A level brace ties the two rear legs of a spraying drone so that they can't spread. At each end a two-part clamp joins brace to leg; this is one part, and the other is its mirror image. Datum: where the two axes cross, with x pointing outward along the brace.

- Leg: 16 mm tube, its top leaning 20° toward the brace. A 3.2 mm hole crosses it at the datum.
- Brace: 16 mm tube that ends at x = −14 mm, with a 3.2 mm cross hole at x = −30 mm.
- Both axes lie in the plane between the two parts, and both holes are square to it.
- Pull along the brace: about 22 N in a level stand, several times that on landing.
- Neither tube may slip or turn.
- Outdoors, wet, spray residue.
- 300 a year.

Two half-round channels that meet at 110° would take many passes with a ball-nosed cutter, and a mould can't be paid off by 300 pieces, so this half is printed in nylon powder, channels upward.

It is a block 67 × 28 × 14 mm with a 16 mm channel for each tube. It stops 0.5 mm short of the middle plane; the halves therefore stay 1 mm apart and the bolts squeeze the tubes rather than each other. Behind the channels 6.5 mm of nylon remains.

Three M3 bolts draw the halves together. One passes through the leg and one through the brace, so the pull goes into bolts and doesn't rely on grip. The third, at x = 15 mm, closes the clamp on the leg's outer side; nearly 4 mm of nylon separates its hole from the leg. The brace's channel ends at x = −13.5 mm and leaves a web between the tubes. Corners are rounded to 3 mm.

The model, in FreeCAD:

```python
"""Brace tee A."""

import FreeCAD as App
import Part
from FreeCAD import Vector
from math import cos, radians, sin

X, Y = Vector(1, 0, 0), Vector(0, 1, 0)
LEAD = 0.5  # the brace's channel runs this far past the tube's end
LEG_D = 16
SPLAY = 20
BOOM_D = 16
SHELL_T, SHELL_H, SHELL_GAP, SHELL_TAIL, SHELL_TUBE_X = 14.5, 28, 1, 46, -14
SHELL_BOLTS = [(0, 0), (-30, 0), (15, -2)]  # the first goes through the leg, the second through the cross tube


def hole(mouth, way, d, depth):
    return Part.makeCylinder(d / 2, depth, mouth, way)


def shell(reach, corner):
    """Half of a clamp that joins a cross tube to a leg; it lies on the -y side of both."""
    body = Part.makeBox(
        SHELL_TAIL + reach + SHELL_H / 2,
        SHELL_T - SHELL_GAP / 2,
        SHELL_H,
        Vector(-SHELL_TAIL, -SHELL_T, -SHELL_H / 2),
    )
    body = body.makeFillet(corner, [e for e in body.Edges if e.BoundBox.YLength > 1])
    up = Vector(-sin(radians(SPLAY)), 0, cos(radians(SPLAY)))
    holes = [
        hole(up * -SHELL_H, up, LEG_D, 2 * SHELL_H),
        hole(Vector(SHELL_TUBE_X + LEAD, 0, 0), -X, BOOM_D, SHELL_TAIL),
    ]
    for x, z in SHELL_BOLTS:
        holes.append(hole(Vector(x, 0, z), -Y, 3.2, SHELL_T))
    for h in holes:
        body = body.cut(h)
    return body.removeSplitter()


result = shell(SHELL_BOLTS[-1][0] - 8, 3)
Part.show(result)
```
